Each knee of a toy robot has a round flat face, 20.6 mm across, on both sides, and a cap closes the recess in it. The recess is 17 mm across and 1.2 deep. Measured from its centre, two hexagonal sockets, 3.4 across flats, lie 5.8 mm to either side; they are 2.8 deep and open at the far end. On the outer side a screw head sits in a 5 mm hole at the centre, so a child must be able to prise the cap off with a small screwdriver, yet it shouldn't fall off in play. 200,000 caps a year are needed, and the mould should have no side cores.

Hooks would hold the cap, but they would need side cores. I use the hexagonal sockets instead: two round pegs of 3.5 mm are 0.1 larger than the flats and touch each socket on six lines. Each peg has a 1.3 mm core, so it gives a little as it is squeezed, and a lead-in of 0.4 to start it by hand.

The cap is ABS, 16.6 mm across, which leaves 0.2 all round. It rises 3.2 from the recess floor in a shallow crown and so stands 2 mm proud. The middle is hollowed from behind to leave about 1.6 there. A notch 1 mm deep and 3 wide in the edge, a quarter turn from the pegs, takes the screwdriver's tip. Its wall is upright and the cap lies flat on the recess floor, so in a notch alone the tip would have no ledge to lift and could only scrape. A pocket 0.8 high therefore runs from the notch's flat wall 1.5 further in under the cap, open toward the recess floor. The lip over it is 0.9 thick at the notch; a tip 0.4 thick gets under it at 45 degrees and levers on the recess's rim. All of this draws in one direction.

CAD program (CadQuery, mm):

```python
"""Knee cap."""

import math
import cadquery as cq

WALL = 1.5
FINE_DRAFT = math.tan(math.radians(0.8))  # ribs, bosses and bores
LEAD_IN = 0.4
SOCKET_L = 3.2
POST_D = 3.6
COVER_PEG_D = 3.5
PEG_CORE_D = 1.3
CAP_PEG_R = 5.8
PRY_W, PRY_DEPTH = 3, 1  # notch for a screwdriver's tip
POCKET_L, POCKET_H = 1.5, 0.8  # runs on from the notch under the cap
KNEE_CAP_R = 8.3


def cover_pegs(spots):
    """They hang from a cover's floor. Each is squeezed on six lines, and holds until the cover is prised off."""
    r, core_r = COVER_PEG_D / 2, PEG_CORE_D / 2
    peg = (
        cq.Workplane("XZ")
        .polyline([
            (core_r, -SOCKET_L),
            (r - LEAD_IN, -SOCKET_L),
            (r, -SOCKET_L + LEAD_IN),
            (r, 0),
            (core_r - FINE_DRAFT * 0.7 * SOCKET_L, 0),
        ])
        .close()
        .revolve(360, (0, 0), (0, 1))
    )
    return cq.Workplane("XY").pushPoints(spots).eachpoint(lambda loc: peg.val().moved(loc))


def cap_pegs(radius=CAP_PEG_R, y=0):
    return [(0, y + radius), (0, y - radius)]


def cap(radius, rim, crown, peg_r=CAP_PEG_R):
    """A round cap, crowned above its rim, on two pegs; z = 0 is the floor of its recess."""
    hollow = peg_r - POST_D / 2
    edge = radius - 0.5
    top = rim + crown
    crown_r = (edge ** 2 + crown ** 2) / (2 * crown)
    middle = (edge / 2, top - crown_r + math.sqrt(crown_r ** 2 - (edge / 2) ** 2))
    return (
        cq.Workplane("XZ")
        .moveTo(0, top)
        .threePointArc(middle, (edge, rim))
        .lineTo(radius, rim - 0.5)
        .lineTo(radius, 0)
        .lineTo(hollow, 0)
        .lineTo(hollow - 1, top - WALL - 0.1)
        .lineTo(0, top - WALL - 0.1)
        .close()
        .revolve(360, (0, 0), (0, 1))
        .union(cover_pegs(cap_pegs(peg_r)))
    )


def pry_notch(radius):
    """In the edge of a cap, on +x, a quarter turn from its pegs, with the pocket that gives the screwdriver a ledge to lift."""
    wall = radius - PRY_DEPTH
    profile = [(wall - POCKET_L, 0), (radius + 1, 0), (radius + 1, 4), (wall, 4), (wall, POCKET_H), (wall - POCKET_L, POCKET_H)]
    return cq.Workplane("XZ").polyline(profile).close().extrude(PRY_W / 2, both=True)


result = cap(KNEE_CAP_R, 1.5, 1.7).cut(pry_notch(KNEE_CAP_R))
```
